- Seals a service hatch on the sloping back of an indoor robot against drips and spilled drinks.
- Hatch plate: 190 × 130 mm, corners R25, 2 mm thick. Datum: its centre.
- Window in the body behind it: 160 × 100 mm, corners R12, on the same centre.
- Four round spacers, 8 mm across, hold the plate 2 mm off the body at x ±70, y ±57.5. Screws pass through them.
- The hatch is opened for service and must seal again each time; it lies on a painted, slightly uneven plastic face.
- Volume: 500 a year.

The spacers fix the gap at 2 mm, so the free choice is how much to squeeze. I take 3 mm closed-cell foam of a soft grade, about 30 kPa when pressed by a third: it follows an uneven painted face, and it takes up no water.

The 2 mm aluminium plate still bows a little between screws 140 mm apart. Each long side of the foam pushes with 15 × 0.03 = 0.45 N/mm. On half the plate's width, 65 × 2 mm with I = 43 mm⁴, that gives 5 × 0.45 × 140⁴ / (384 × 70,000 × 43) = 0.75 mm if the push stayed constant. It eases as the plate lifts, so the bow settles at about 0.75 / 1.75 = 0.4 mm. Midway, 0.6 mm of squeeze is left, a fifth of the foam, which still shuts out drips. A harder foam would lift the plate further, so the grade must be soft.

The ring fills the whole land between the plate's edge and the window, 15 mm wide. The spacers stand within that land, so each gets an 8 mm hole. That leaves 3.5 mm of foam on both sides of the spacer, and the seal runs on unbroken past every screw.

A flat outline with one window and four holes is a single stroke of a steel-rule die. Foam needs no harder tool. The gasket is taped to the hatch, so it comes away with it and is not left hanging in the opening.

CAD program (FreeCAD, mm):

```python
"""Hatch gasket."""

import FreeCAD as App
import Part
from FreeCAD import Vector

HATCH_W = 190
HATCH_H = 130
HATCH_LAP = 15
HATCH_SCREWS = [(x * 70, y * 57.5) for x in (-1, 1) for y in (-1, 1)]
HATCH_R = 25
HATCH_WINDOW_R = 12
HATCH_FOAM = 3
SPACER_D = 8
HATCH_WINDOW = HATCH_W - 2 * HATCH_LAP, HATCH_H - 2 * HATCH_LAP, HATCH_WINDOW_R


def rounded_plate(width, height, radius):
    """A foam-thick plate centred on the origin, with rounded corners."""
    plate = Part.makeBox(width, height, HATCH_FOAM, Vector(-width / 2, -height / 2, 0))
    corners = [e for e in plate.Edges if abs(e.CenterOfMass.z - HATCH_FOAM / 2) < 1e-6]
    return plate.makeFillet(radius, corners)


def make_hatch_gasket():
    """Closed-cell foam, squeezed by a third."""
    gasket = rounded_plate(HATCH_W, HATCH_H, HATCH_R)
    gasket = gasket.cut(rounded_plate(*HATCH_WINDOW))
    holes = [Part.makeCylinder(SPACER_D / 2, HATCH_FOAM, Vector(x, y, 0)) for x, y in HATCH_SCREWS]
    return gasket.cut(holes)


result = make_hatch_gasket()
Part.show(result)
```
